Each planet of a small reducer turns on a pin like this, and thirteen loose needles, 2.5 × 9.8 mm, roll directly on it inside a 13.005 mm raceway. In mm from the pin's rear end, the carrier's rear cheek runs from 0 to 8.4 with an 8.5 H8 bore, and its front cheek starts at 20.6 with a 7.96 H8 bore to 25.4, then 7.8 to a floor at 26; the needles are centred at 14.5. The pin goes in from the rear, must stay put for 20,000 hours, and carries 730 N at rated torque and 1,460 N in an emergency. Yearly need: 4,500.

Needles running straight on the pin make it a bearing ring, so it is 100Cr6, turned, hardened through to about 60 HRC and ground. Taking the whole 1,460 N at mid-span between cheeks 12.2 mm apart gives 1,460 × 12.2/4 over a section modulus of 50 mm³, under 90 MPa of bending.

The raceway is 8 mm, which with two needles leaves 0.005 mm of play. It has to pass the rear cheek on its way in, so the pin is stepped: the raceway slides through the 8.5 mm bore with 0.25 mm all round, and only the last 8 mm, a head with a short ramp, goes up to 8.52. That fit is light, and at the edge of its tolerance it is slack, so retaining compound goes under the head.

The front end does the gripping, 0.012 to 0.040 mm tight over 4.4 mm. A long ramp, 0.6 × 1 mm, leads it into that bore. The 26 mm length brings the pin to the floor, which sets its place without a gauge.

CAD program (build123d, mm):

```python
"""Planet pin."""

import math
from build123d import *

BREAK = 0.3  # chamfer on the head's rear edge
PIN_D, PIN_LENGTH, PIN_RAMP = 8, 26, (0.6, 1)  # h5
PIN_HEAD_D, PIN_HEAD, PIN_HEAD_RAMP = 8.52, 8, 0.7


def contour(datum, *corners):
    """A turned contour as (diameter, z), with z from the station datum.

    A corner is (diameter, station), or (diameter, station, chamfer); a chamfer may be (radial, axial).
    The first and the last point say only where the end faces run.
    """
    points = []
    for before, (d, z, *cut), after in zip(corners, corners[1:], corners[2:]):
        if not cut:
            points.append((d, z - datum))
            continue
        radial, axial = cut[0] if isinstance(cut[0], tuple) else cut * 2
        for other_d, other_z, *_ in (before, after):
            if other_z == z:
                points.append((d + math.copysign(2 * radial, other_d - d), z - datum))
            else:
                points.append((d, z - datum + math.copysign(axial, other_z - z)))
    return points


def half_section(outside, bore=None):
    """The sketch between two contours, to revolve about Z; without a bore it reaches the axis."""
    bore = bore or [(0, outside[0][1]), (0, outside[-1][1])]
    with BuildSketch(Plane.XZ) as section:
        with BuildLine():
            Polyline([(d / 2, z) for d, z in outside + bore[::-1]], close=True)
        make_face()
    return section.sketch


PIN_OUTSIDE = contour(0, (0, 0), (PIN_HEAD_D, 0, BREAK), (PIN_HEAD_D, PIN_HEAD - PIN_HEAD_RAMP), (PIN_D, PIN_HEAD), (PIN_D, PIN_LENGTH, PIN_RAMP), (0, PIN_LENGTH))

with BuildPart() as pin:
    revolve(half_section(PIN_OUTSIDE), Axis.Z)

result = pin.part
```
